- Turns a barrow's drive wheel at up to 67 rpm.
- Datum: inner face of the frame's side plate; outward is positive.
- Two 6205 bearings, bore 25, at -4 to 11 and 57 to 72. A 2 mm support ring lies on the far side of each.
- Gear: bore 25, from -43 to -6, with a keyway for an 8 x 7 key. A 1.2 mm circlip holds it.
- Wheel hub: bore 25, from 74 to 124, with a keyway for an 8 x 7 key. A 3 mm washer and an M20 x 1.5 locknut, 24 high, hold it.
- The gear case's floor is at -49.
- Torque 150 N m at peak; wheel load 2,000 N at 127.5.
- Greased inside; the hub and a seal shield the rest.
- 50 a year.

The worst section is the hub's keyway beside the outer bearing. There the wheel bends the shaft with 2,000 x 50.5 = 101 N m, or about 81 MPa, and the torque adds some 54 MPa of shear: 124 MPa combined. A keyway's corners can more than double that, and kerbs add shocks. Quenched and tempered 42CrMo4, with a yield near 750 MPa, leaves room for both.

The shaft is turned from tempered bar, so no hardening distorts it later. A 30 mm collar between the bearings sets their distance. Their seats are ground to 25.01; gear and hub slide on at 24.98.

The gear's keyway is 32 long and the hub's 40. At peak torque the 12 kN on the hub's key presses its shaft side with 94 MPa.

A circlip groove holds the gear. The M20 thread has a relief at the hub's outer end, where the wheel's load no longer bends the shaft.

The model, in build123d:

```python
"""Axle shaft."""

from build123d import *

BEARING_D = 25
BEARING_W = 15
BEARING_Z = (-4, 57)
PRESS = 0.01
SLIP = 0.02
GEAR_Z = -43
SHAFT_COLLAR, SHAFT_ENDS, SHAFT_THREAD = 30, (-47, 154), 20
GEAR_KEY = (8, 7, 32)
HUB_KEY = (8, 7, 40)
KEY_DEPTH = {8: (4, 3.3), 6: (3.5, 2.8), 5: (3, 2.3)}  # DIN 6885 keyways in shaft and hub
GEAR_KEY_Z, HUB_KEY_Z = -24.5, 97
CIRCLIP = {25: (23.9, 1.3, 1.2), 20: (19, 1.3, 1.2)}  # DIN 471 groove diameter, groove width, ring
HUB_END = 124
SEAT_END = BEARING_Z[1] + BEARING_W


def outline(corners):
    """A sketch through corners (x, y), or (x, y, radius) where one is rounded."""
    with BuildSketch() as sketch:
        Polygon(*[c[:2] for c in corners], align=None)
        for x, y, radius in [c for c in corners if len(c) == 3]:
            fillet(sketch.vertices().sort_by_distance((x, y, 0))[0], radius)
    return sketch.sketch


def turned(profile, mode=Mode.ADD):
    """Revolves a profile of (radius, z) corners about z."""
    revolve(Plane.XZ * outline(profile), Axis.Z, mode=mode)


def groove(diameter, z0, z1):
    turned([(diameter / 2, z0), (diameter / 2 + 3, z0), (diameter / 2 + 3, z1), (diameter / 2, z1)], Mode.SUBTRACT)


def shaft_keyway(shaft, key, z, mode=Mode.SUBTRACT):
    """Cuts a DIN 6885 keyway on the +x side of a shaft, or adds the key that a bought shaft comes with."""
    width, height, length = key
    with BuildSketch(Plane.YZ.offset(shaft / 2 - KEY_DEPTH[width][0])) as sketch:
        with Locations((0, z)):
            SlotOverall(length, width, rotation=90)
    extrude(sketch.sketch, amount=height, mode=mode)


def shaft_profile():
    """The axle shaft from its inner to its outer end."""
    slip, seat, collar, thread = (BEARING_D - SLIP) / 2, (BEARING_D + PRESS) / 2, SHAFT_COLLAR / 2, SHAFT_THREAD / 2
    (z0, z1), (inner, outer), neck = SHAFT_ENDS, BEARING_Z, HUB_END - 1
    return [(slip - 1, z0), (slip, z0 + 1), (slip, inner), (seat, inner), (seat, inner + BEARING_W), (collar, inner + BEARING_W), (collar, outer), (seat, outer),
            (seat, SEAT_END), (slip, SEAT_END), (slip, neck - 1), (slip - 1, neck), (thread, neck), (thread, z1 - 1.5), (thread - 1.5, z1)]


THREAD_RELIEF = (17.7, 3)  # DIN 76 for M20 x 1.5: diameter, width

with BuildPart() as shaft:
    turned([(0, SHAFT_ENDS[0]), *shaft_profile(), (0, SHAFT_ENDS[1])])
    groove(CIRCLIP[25][0], GEAR_Z - CIRCLIP[25][1], GEAR_Z)
    groove(THREAD_RELIEF[0], HUB_END - 1, HUB_END - 1 + THREAD_RELIEF[1])
    shaft_keyway(BEARING_D, GEAR_KEY, GEAR_KEY_Z)
    shaft_keyway(BEARING_D, HUB_KEY, HUB_KEY_Z)

result = shaft.part
```
